A welding table's faceplate carries up to 500 A of return current. The hub below it is earthed and must stay free of that current. This part lies between the two.

Datum: the turning axis.

- Hub: flat, 410 mm across. Faceplate: flat, 800 mm across.
- Passing through from one to the other: a centring ring, 104 mm across, on the axis; eight screws in sleeves, 14 mm across, on a 360 mm circle from 0°; a dowel, 20 mm across, at radius 150 and 112.5°. Ring and dowel do the locating.
- Clamping: 80 kN in all.
- Spatter and grinding dust gather round the hub's rim and must not bridge the gap.
- The table's height allows 5 mm at most.
- It must not creep noticeably or char in use.
- One per machine, 300 machines a year.

Dust at the hub's rim is the real threat, more than the low welding voltage. The disc is therefore 446 mm across and stands 18 mm proud of the hub all round. A conducting film would have to cross those 18 mm and the 3 mm edge before it joined hub to faceplate.

Phenolic laminate insulates and stands up to pressure. The 80 kN doesn't spread over the whole hub: each of the eight screws presses with 10 kN on a ring about 33 mm across round its 15 mm hole. That is some 680 mm² and 15 MPa, which the laminate stands many times over when pressed flat. So 3 mm sheet is enough and creep stays small: even 1 % would be only 0.03 mm. That would slacken a bare screw, which stretches hardly more, but it costs the conical washer under each screw's head only about 1 kN of its 10.

It is routed. A laser would be quicker, but it chars the edges, and char conducts exactly where the insulation counts.

All holes are loose, since other pieces do the locating: 104.5 mm for the ring, 15 mm for the sleeves and 20.5 mm for the dowel. The disc drops on without being forced, and its holes carry no sideways load.

The model, in build123d:

```python
"""Insulating disc."""

import math
from build123d import *

ON_BASE = (Align.CENTER, Align.CENTER, Align.MIN)


def polar(r, angle):
    return (r * math.cos(math.radians(angle)), r * math.sin(math.radians(angle)))


def circle_of(r, count, first=0):
    return [polar(r, first + 360 * k / count) for k in range(count)]


HUB_D = 410
DISC_D, DISC_T, DISC_PLAY = HUB_D + 36, 3, 0.5  # overhangs the earthed hub by 18
TABLE_BOLTS = circle_of(180, 8)
CENTRING_D = 104
TABLE_DOWEL_ANGLE = 112.5
TABLE_DOWEL_D = 20
TABLE_DOWEL = [polar(150, TABLE_DOWEL_ANGLE)]
SLEEVE_D = 14


def bore(points, d, z0, z1):
    with Locations(*[(x, y, min(z0, z1)) for x, y in points]):
        Cylinder(d / 2, abs(z1 - z0), align=ON_BASE, mode=Mode.SUBTRACT)


with BuildPart() as part:
    Cylinder(DISC_D / 2, DISC_T, align=ON_BASE)
    for points, d in (([(0, 0)], CENTRING_D), (TABLE_BOLTS, SLEEVE_D + DISC_PLAY), (TABLE_DOWEL, TABLE_DOWEL_D)):
        bore(points, d + DISC_PLAY, 0, DISC_T)

result = part.part
```
